At the end of a delta robot's upper arm, a crosspiece has to carry two joint balls whose centres are 100 mm apart, one on each side of the arm. Each ball's stud has a 13 mm collar that seats 24 mm from the ball's centre and an M8 thread that reaches 14 mm beyond the seat; the arm's tip is a 26 mm round, bored across to suit the part, and an M4 set screw through the tip's end meets the part at its middle. Each ball may be loaded with 860 N across the stud before its joint lets go, the air is damp, and we make 36 a year.

The seats fix the length: 100 - 2 x 24 = 52 mm. I turn the bar from 303, which cuts and taps cleanly and hardly rusts in damp air.

A diameter of 15.95 mm in a 16 mm bore leaves a thin film for adhesive and 5 mm of wall round it in the 26 mm tip. It also gives the 13 mm collars a full face. The bar bends most where it leaves the tip, 37 mm from the ball: 860 N x 37 mm = 31.8 N m. The section there is already hollowed by the thread, with a modulus of 373 mm³, so the stress is 85 MPa.

Both ends are tapped M8, 16.5 mm deep, so that the studs seat on their collars before they bottom. The two drilled holes leave about 7 mm of solid metal between them, right where the set screw presses. Small chamfers lead the bar into its bore.

The model, in CadQuery:

```python
"""Elbow bar."""

import cadquery as cq

PITCH = {3: 0.5, 4: 0.7, 5: 0.8, 6: 1, 8: 1.25, 10: 1.5, 12: 1.75}
TAP_DRILL = {3: 2.5, 4: 3.3, 5: 4.2, 6: 5, 8: 6.8, 10: 8.5, 12: 10.2}
LEAD_IN = 0.5  # chamfer on spigots, shaft ends and seats
ROD_GAP = 100
BAR_D = 16
STUD_L = 24
STUD_M = 8
STUD_THREAD = 14
STUD_RELIEF = 2.5
BAR_L = ROD_GAP - 2 * STUD_L
BOND = 0.1  # play of a bonded spigot


def tapped_hole(d, depth):
    """A drilled hole down from the origin that ends in the drill's point, drilled three pitches past its thread."""
    core, end = TAP_DRILL[d], depth + 3 * PITCH[d]
    return (
        cq.Workplane("XZ")
        .polyline([
            (0, 0),
            (d / 2, 0),
            (d / 2, -depth),
            (core / 2, -depth),
            (core / 2, -end),
            (0, -end - 0.3 * core),
        ])
        .close()
        .revolve(360, (0, 0), (0, 1))
    )


hole = tapped_hole(STUD_M, STUD_THREAD + STUD_RELIEF).translate((0, 0, BAR_L / 2))

bar = (
    cq.Workplane("XY")
    .circle((BAR_D - BOND / 2) / 2)
    .extrude(BAR_L / 2, both=True)
    .edges("%CIRCLE")
    .chamfer(LEAD_IN)
    .cut(hole)
    .cut(hole.mirror("XY"))
)

result = bar
```
